An aileron on a drone turns on a single pin through three plywood ribs.

- Datum: the middle of the inner rib. The others lie 327.5 and 655 mm outboard. All are 3 mm thick, with 3.2 mm holes in line.
- The aileron's bores are 3.3 mm. It stands 0.5 mm clear of the middle rib on each side, where its walls are 4 mm thick.
- The aileron swings 22° up and 28° down, all through each flight.
- With the servo stalled, the middle rib takes about 140 N across the pin.
- In strong sun the plastic wing grows about 2.5 mm over this length. The pin must not leave a rib.
- It goes in from the tip end before the tip cap is fitted.
- Rain and dust.
- Two to an aircraft, 120 a year.

Rain and constant small movement rule out plain steel, so the pin is 3 mm stainless 304 wire, sawn to length. It has 0.2 mm of play in the ribs and 0.3 mm in the aileron.

At the middle rib the 140 N splits to both sides. From the rib's middle to the middle of the aileron's wall is 4 mm, so bending is at most 70 N × 4 mm = 280 N·mm. On a section modulus of 2.65 mm³ that is 106 MPa, about half the yield strength of even soft 304.

The wire is 670 mm long: 658 mm over the outer ribs' faces and 6 mm past each. It is glued at the outermost rib only, so the 2 mm by which the wing outgrows the steel is taken up at the inner end, where 4 mm still stand out. One long wire serves all three hinges, but it doesn't line them up: about 0.13 N at the middle bends it 1 mm. The ribs' holes must be in line before the skins are bonded.

CAD program (CadQuery, mm):

```python
"""Aileron wire, along x. The origin is its middle, which lies in the middle rib, 327.5 mm outboard of the datum."""

import cadquery as cq

PLY_THIN = 3
AILERON_X = (950, 1275, 1600)  # inner end, middle hinge, outer end
HINGE_WIRE = 3
END_GAP = 1  # beside a control surface
WIRE_OVER = 6
RIB_X = {
    "inner hinge": AILERON_X[0] - END_GAP - PLY_THIN / 2,
    "outer hinge": AILERON_X[2] + END_GAP + PLY_THIN / 2,
}
d = HINGE_WIRE
length = RIB_X["outer hinge"] - RIB_X["inner hinge"] + PLY_THIN + 2 * WIRE_OVER

result = cq.Workplane("YZ").circle(d / 2).extrude(length / 2, both=True)
```
